One end wall of a small lift box in vacuum holds the upright rail that keeps the table from moving sideways, and stops the wedge that raises it. It stands on a base plate; heights are from that plate's top, widths from the middle. M3 screws come from below at 42 mm to each side and 3 mm dowels stand 4 mm high at 21 mm, all 4.75 mm behind the wall's inner face. Side plates, 106.2 mm apart and 37.15 mm high, are screwed to its ends with M3 at 8.65 and 32.65 mm, also 4.75 mm behind the inner face. The rail is 7 mm wide, with M2 screws at 12.65 and 27.65 mm that reach 3.5 mm past its back. Two stop screws with 4 mm M3 studs sit 15.3 mm up, 34 mm to each side. All screws and stops are drilled through and the dowels have an air flat, so the blind holes can empty. The load pushes the rail outward with 75 N; a stalled motor puts 230 N on the two stops. Sixty a year.

The rail must stand plumb, and two M2 screws alone can't ensure that. So the wall is milled from aluminium plate with a seat for the rail, 7.05 mm wide and 0.6 mm deep, cut in the same clamping as the outline. The seat runs the full height, so the cutter passes straight through and leaves no corners. The 75 N presses the rail into its seat, and the screws only hold it there.

The wall is 9.5 mm thick, which puts the screws and dowels from below in its middle, with room round 6 mm deep M3 threads. It fills the box: 106.2 mm wide and 37.15 mm high. The dowel holes are a slip fit of 3.03 mm.

Each stop takes 115 N, pressed flat against the wall, so a 5 mm deep M3 thread is enough. The rail's M2 threads go right through and trap no air.

CAD program (FreeCAD, mm):

```python
"""Guide wall. z = 0 is the underside of the 6.35 base plate, so the wall starts at z = 6.35; its inner face looks toward +x."""

import FreeCAD as App
import Part
from FreeCAD import Vector

PITCH = {2: 0.4, 2.5: 0.45, 3: 0.5, 4: 0.7, 5: 0.8}
LEAD_IN = 0.4
DOWEL_D = 3
DOWEL_SLIP = 3.03
DOWEL_DEEP = 4.5
PLATE_T = 6.35
THREAD = dict(bumper=5, wall=6)  # depths of the blind threads
RAIL_7 = dict(w=7, pitch=15)
SEAT_DEEP = 0.6
SEAT_PLAY = 0.05
LIFT_IN = 106.2
LIFT_H = 43.5
WALL_T = 9.5
Z_AXIS_Z = 21.65
WALL_SCREW_Y, WALL_DOWEL_Y, SIDE_SCREW_Z = 42, 21, (15, 39)
Z_BUMPERS = [(-34, Z_AXIS_Z), (34, Z_AXIS_Z)]  # level with the lead screw that drives the wedge, so that a stall twists nothing
UP_RAIL_Z = 26.5
UP_RAIL_HOLES = [-RAIL_7["pitch"] / 2, RAIL_7["pitch"] / 2]


def cut(p, way, d, deep):
    """A flat-bottomed hole at p, into the face whose outward normal is way."""
    return [Part.makeCylinder(d / 2, deep, p, way * -1)]


def drilled(p, way, d, deep):
    tip = Part.makeCone(d / 2, 0, 0.3 * d, p - way * deep, way * -1)
    return cut(p, way, d, deep) + [tip]


def tapped(p, way, size, deep):
    """A blind thread; its drill goes two pitches further."""
    return cut(p, way, size, deep) + drilled(p, way, size - PITCH[size], deep + 2 * PITCH[size])


def seat(p, way, d, deep):
    """A reamed or bored hole with its lead-in."""
    lead_in = Part.makeCone(d / 2 + LEAD_IN, d / 2, LEAD_IN, p, way * -1)
    return cut(p, way, d, deep) + [lead_in]


def dowel_hole(p, way, d):
    return seat(p, way, d, DOWEL_DEEP) + drilled(p, way, DOWEL_D - 0.2, DOWEL_DEEP + 1)


def slab(x, y, z):
    """A box between three pairs of coordinates."""
    return Part.makeBox(x[1] - x[0], y[1] - y[0], z[1] - z[0], Vector(x[0], y[0], z[0]))


def both(size):
    return (-size / 2, size / 2)


wall = slab(both(WALL_T), both(LIFT_IN), (PLATE_T, LIFT_H))
wall = wall.cut(slab((WALL_T / 2 - SEAT_DEEP, WALL_T / 2), both(RAIL_7["w"] + SEAT_PLAY), (0, LIFT_H)))  # sets the rail plumb

holes = []
for side in (-1, 1):
    holes += tapped(Vector(0, side * WALL_SCREW_Y, PLATE_T), Vector(0, 0, -1), 3, THREAD["wall"])
    holes += dowel_hole(Vector(0, side * WALL_DOWEL_Y, PLATE_T), Vector(0, 0, -1), DOWEL_SLIP)
    for z in SIDE_SCREW_Z:
        holes += tapped(Vector(0, side * LIFT_IN / 2, z), Vector(0, side, 0), 3, THREAD["wall"])
for y, z in Z_BUMPERS:
    holes += tapped(Vector(WALL_T / 2, y, z), Vector(1, 0, 0), 3, THREAD["bumper"])
for z in UP_RAIL_HOLES:
    holes += cut(Vector(WALL_T / 2, 0, UP_RAIL_Z + z), Vector(1, 0, 0), 2, WALL_T)

result = wall.cut(holes).removeSplitter()
Part.show(result)
```
